- Carries a 3-litre tie-rod tank outside a machine's base, low above the floor.
- Datum: the tank's axis at its underside; x points away from the machine.
- Tank: foot 136 x 136 mm. Four M10 tie rods at x and y ±53 mm stand out 25 mm below it and take nuts 8.4 mm high. Full, it weighs about 9 kg.
- Support: a mild-steel square tube along y, from x = -204 to -104 mm, with 12 mm corner radii. Its underside is level with the tank's.
- Oil drips and wet floors.
- The same part serves an oil tank at one end and an air receiver at the other: 160 a year.

Since the tube's underside and the tank's foot are level, one flat plate under both does the job with no bend. It is S235 with a plasma-cut outline, welded to the tube and painted with it. The holes are drilled, as they are narrower than the plate is thick and plasma would leave them tapered.

The plate is 256 x 150 mm. It reaches 80 mm under the tube and stops 20 mm short of the tube's far side. That edge lies on the flat, clear of the rounded corner, so a fillet weld fits. On the other sides it stands 4 to 7 mm beyond the tank's foot. Four 11 mm holes pass the tie rods, which hold the tank without further brackets.

At 12.7 mm the plate is far stronger than 9 kg asks: 88 N x 104 mm gives about 2 MPa. The rods set the upper limit. With this plate and the nut, 3.9 mm of thread still shows.

The part in build123d (millimetres):

```python
"""Tank shelf. z = 0 is the plate's underside, 12.7 below the tank's; x and y are as in the brief."""

from collections import defaultdict, namedtuple
from build123d import *

TANK_RODS = 106
TANK_SHELF_T, TANK_SHELF = 12.7, (-184, 72, 150)
RIGHT = (1, 0, 0)
FAR = (0, 1, 0)
UP = (0, 0, 1)
SIDES, CUT = (-1, 1), Mode.SUBTRACT
Drilling = namedtuple("Drilling", "at along d depth tap tap_depth sink seat blind ream pitch", defaults=(0, 0, 0, None, False, False, 0))


def at(point, z=UP, x=None):
    """A place: its origin, and where a piece's z and x point."""
    return Plane(point, x_dir=x or (FAR if abs(z[0]) > 0.9 else RIGHT), z_dir=z).location


def corners(a, b):
    return [(s * a / 2, t * b / 2) for s in SIDES for t in SIDES]


def drilled(d, points, along, wall, sink=0, seat=None):
    """Holes through a wall; sink: a countersink's diameter; seat: a counterbore's diameter and depth."""
    return [Drilling(p, along, d, wall + 1, sink=sink, seat=seat) for p in points]


def bore(holes):
    """Drills the piece that is being built; threads are plain, at the major diameter."""
    kinds = defaultdict(list)
    for hole in holes:
        kinds[hole[2:]].append(at(hole.at, tuple(-v for v in hole.along)))
    for (d, depth, tap, tap_depth, sink, seat, is_blind, *_), places in kinds.items():
        mouth = (sink / 2, 0), (d / 2, (d - sink) / 2)
        mouth = mouth if sink else ((seat[0] / 2, 0), (seat[0] / 2, -seat[1]), (d / 2, -seat[1])) if seat else ((tap / 2, 0), (tap / 2, -tap_depth), (d / 2, -tap_depth)) if tap else ((d / 2, 0),)
        with Locations(*places):
            add(turned([(0, 0), *mouth, (d / 2, -depth), (0, -depth - 0.3 * d * is_blind)]), mode=CUT)


def outline(points, radius=0, plane=Plane.XY):
    with BuildSketch(plane) as sketch:
        Polygon(*(points if sum(a[0] * b[1] - a[1] * b[0] for a, b in zip(points, [*points[1:], points[0]])) > 0 else points[::-1]), align=None)
        if radius:
            fillet(sketch.vertices(), radius)
    return sketch.sketch


def turned(profile):
    """A round body about z from (radius, z) points."""
    with BuildPart() as body:
        revolve(outline(profile, plane=Plane.XZ), Axis.Z)
    return body.part


def about(width):
    return -width / 2, width / 2


def rounded(x, y, radius):
    return outline([(x[0], y[0]), (x[1], y[0]), (x[1], y[1]), (x[0], y[1])], radius)


def on(points, z):
    return [(x, y, z) for x, y in points]


face = rounded(TANK_SHELF[:2], about(TANK_SHELF[2]), 8)
t = TANK_SHELF_T
holes = drilled(11, on(corners(TANK_RODS, TANK_RODS), 0), UP, TANK_SHELF_T)

with BuildPart() as plate:
    extrude(face, t)
    bore(holes)

result = plate.part
```
